- Surrounds the mouth of a hot vacuum chamber and carries the door's hinges and catch.
- Datum: the chamber's axis, x to the control side, z up.
- Chamber rim: 362 mm square, corners R44, about 185 °C; it grows 0.5 mm a side. A bought edge seal bridges a 5 mm slot.
- Cabinet outline: x = -243, z = -239.5 and 245.5. The next panel starts at x = 239.
- Flanges behind have pilots for 3.5 mm screws at x = -210, -32 and 146 with z = -230.5 and 236.5, and at x = -234 and 229.7 with z = -177, 3 and 183.
- Hinge brackets bring M5 screws at x = -184 and -46, z = -220 and 220.5. The worst pull is about 170 N on one screw.
- A magnet's M4 screw at (211, 0) pulls with 80 N. An M5 earth stud goes near (182, 182).
- The back is out of reach once the oven is closed. 300 a year.

Everything this piece meets lies in one plane, so it is a flat plate: DC01 steel, 2.5 mm thick, laser cut and powder coated.

The opening is 372 mm square with R49 corners. That keeps an even 5 mm from the rim, so the rim's heat does not pass straight into the paint, growth leaves 4.5 mm, and the edge seal closes the slot. The strips left round the opening are at least 52 mm wide.

Hinge and catch screws need threads that nobody can hold from behind. Four 6.4 mm holes take M5 clinch nuts and one 5.4 mm hole an M4 clinch nut. Twelve 4.2 mm holes clear the tapping screws. The earth stud's 5 mm hole sits in a corner, where the rounded opening leaves most metal. The outer edges stop 1 mm inside the cabinet outline, and 0.3 mm short of the next panel.

CAD program (build123d, mm):

```python
"""Front frame. The origin is the middle of the cabinet's front, so the chamber's axis is at x = -57, z = -3; CZ, BRACKET_Z and FRAME_EARTH take z from the ground."""

from build123d import *

W = 600
H = 485
FOOT_H = 20
SKIN, SHEET, PANEL = 1.2, 2, 2.5  # covers; base; front and door
EDGE = 9
REVEAL = 1
CLEAR = 4.2
CLINCH_M4 = 5.4
CLINCH_M5 = 6.4
SCREW_PITCH_X, SCREW_PITCH_Z = 178, 180
MID, DECK = FOOT_H + H / 2, FOOT_H + SHEET
ROOM = 305
WALL = 5
RIM = 362
RIM_R = 44
FRAME_GAP = 5
CHANNEL_H = 30
BATT = 50
WOOL = CHANNEL_H + BATT  # strips between the ribs, and batts over ribs and heaters
HALF = ROOM / 2 + WALL
CX, CZ = -57, DECK + WOOL + HALF  # the chamber's axis
DOOR_HALF = 206
HINGE_X = CX - DOOR_HALF
LEAF_T = 6
BRACKET_T = 12
BRACKET_HOLES = (22, 160)
BUSH_FLANGE = 2
BRACKET_Z = {s: CZ + s * (DOOR_HALF + LEAF_T + BUSH_FLANGE + play + BRACKET_T / 2) for s, play in ((-1, 0), (1, 0.5))}
CATCH_X = 211
PARTITION_X = CX + HALF + WOOL
SEAM_X = PARTITION_X + SKIN
EARTH_D = 5
FRAME_EARTH = (CX + 182, CZ + 182)
SUB, SIDES = Mode.SUBTRACT, (-1, 1)
REAR_SCREWS = [(i * SCREW_PITCH_X, j * (H / 2 - EDGE)) for j in SIDES for i in (-1.5, -0.5, 0.5, 1.5)]
REAR_SCREWS += [(i * (W / 2 - EDGE), j * SCREW_PITCH_Z) for i in SIDES for j in (-1, 0, 1)]
FRONT_SCREWS = REAR_SCREWS + [(195, j * (H / 2 - EDGE)) for j in SIDES]
STILE_SCREWS = [(SEAM_X - EDGE, j * SCREW_PITCH_Z) for j in (-1, 0, 1)]
BRACKET_SCREWS = [(HINGE_X + x, z) for z in BRACKET_Z.values() for x in BRACKET_HOLES]


def rod(d, z0, z1, mode=Mode.ADD):
    with Locations((0, 0, (z0 + z1) / 2)):
        Cylinder(d / 2, abs(z1 - z0), mode=mode)


def holes(plane, points, d, reach=5):
    with Locations(plane), Locations(*points):
        rod(d, -reach, reach, SUB)


with BuildPart() as p:
    with BuildSketch(Plane.XZ):
        with Locations((SEAM_X, 0)):
            Rectangle(SEAM_X + W / 2 - REVEAL, H - 2 * REVEAL, align=(Align.MAX, Align.CENTER))
        with Locations((CX, CZ - MID)):
            RectangleRounded(RIM + 2 * FRAME_GAP, RIM + 2 * FRAME_GAP, RIM_R + FRAME_GAP, mode=SUB)  # keeps the rim's heat off the paint
    extrude(amount=PANEL)
    holes(Plane.XZ, [at for at in FRONT_SCREWS if at[0] < SEAM_X] + STILE_SCREWS, CLEAR)
    holes(Plane.XZ, [(x, z - MID) for x, z in BRACKET_SCREWS], CLINCH_M5)
    holes(Plane.XZ, [(CX + CATCH_X, CZ - MID)], CLINCH_M4)
    holes(Plane.XZ, [Vector(FRAME_EARTH) - (0, MID)], EARTH_D)

result = p.part
```
